- Outer shell of a rubber-sprung half axle on a towed machine of about 430 kg. 2,000 a year, half for each side.
- Inside runs a 40 mm square shaft, standing on its corner at rest. Four rubber rods, 26 mm in diameter and 286 mm long, lie between its flats and the shell's corners. They must be squeezed by about a fifth of their thickness.
- The shaft turns from −10 to +15 degrees.
- A flat plate, 136 x 280 mm, closes the top. Datum: its middle. It has six M10 bolts in two rows 108 mm apart, at −122, −48 and +122 mm along the shaft in one row and at −122, +48 and +122 mm in the other. On the other side of the machine the pattern is reversed.
- Wheel load is 2 kN, 264 mm out from the datum, and three times that on bumps.
- Road dirt and water.

Rubber sets the inside. A 26 mm rod squeezed by a fifth has 10.4 mm from centre to face. Its centre then lies 20 + 10.4 = 30.4 mm from the axis on the diagonal, or 21.5 mm each way, and the wall is 10.4 mm further. That makes a channel 64 mm wide and 64 mm deep.

A hat section gives this with an open top, so shaft and rods can be laid in before the plate goes on. It is laser-cut from 4 mm S235 and bent on the brake, brims first, to a 4 mm inner radius that the rods don't touch.

The brims reach the plate's full 136 mm. They have eight 11 mm holes where six are used, so one piece serves both sides. On a bump, 6 kN × 264 mm over bolt rows 244 mm apart is 6.5 kN, shared by two bolts.

The part in FreeCAD (millimetres):

```python
"""Axle housing, open side up. The origin is the middle of its underside, 68 mm below the plate's lower face; the shaft runs along y."""

import math

import FreeCAD as App
import Part
from FreeCAD import Vector

M10_HOLE = 11
AXLE_L = 280
AXLE_W = 136
AXLE_BOLT_X, AXLE_BOLTS_Y = 54, (122, 48)
HOUSING_IN = 64
HOUSING_T = 4
HOUSING_R = 4


def grid(dx, dy):
    return [(x * dx / 2, y * dy / 2) for x in (-1, 1) for y in (-1, 1)]


def point(x, z):
    return Vector(x, -AXLE_L / 2, z)


def line(a, b):
    return Part.LineSegment(point(*a), point(*b)).toShape()


def bend(centre, radius, sx, sz):
    """Quarter circle about centre, on the side that the signs sx and sz give."""
    x, z = centre
    d = radius * math.sqrt(0.5)
    return Part.Arc(
        point(x + sx * radius, z), point(x + sx * d, z + sz * d), point(x, z + sz * radius)
    ).toShape()


HOUSING_HOLES = [p for y in AXLE_BOLTS_Y for p in grid(2 * AXLE_BOLT_X, 2 * y)]  # either hand

t, r, top = HOUSING_T, HOUSING_R, HOUSING_T + HOUSING_IN
floor, brim = (HOUSING_IN / 2 - r, t + r), (HOUSING_IN / 2 + t + r, top - t - r)
inner, outer = HOUSING_IN / 2, HOUSING_IN / 2 + t

profile = Part.Wire([
    line((0, 0), (floor[0], 0)),
    bend(floor, r + t, 1, -1),
    line((outer, floor[1]), (outer, brim[1])),
    bend(brim, r, -1, 1),
    line((brim[0], top - t), (AXLE_W / 2, top - t)),
    line((AXLE_W / 2, top - t), (AXLE_W / 2, top)),
    line((AXLE_W / 2, top), (brim[0], top)),
    bend(brim, r + t, -1, 1),
    line((inner, brim[1]), (inner, floor[1])),
    bend(floor, r, 1, -1),
    line((floor[0], t), (0, t)),
    line((0, t), (0, 0)),
])
half = Part.Face(profile).extrude(Vector(0, AXLE_L, 0))
housing = half.fuse(half.mirror(Vector(0, 0, 0), Vector(1, 0, 0))).removeSplitter()
housing = housing.cut([Part.makeCylinder(M10_HOLE / 2, top + 1, Vector(x, y, 0)) for x, y in HOUSING_HOLES])

result = housing
Part.show(result)
```
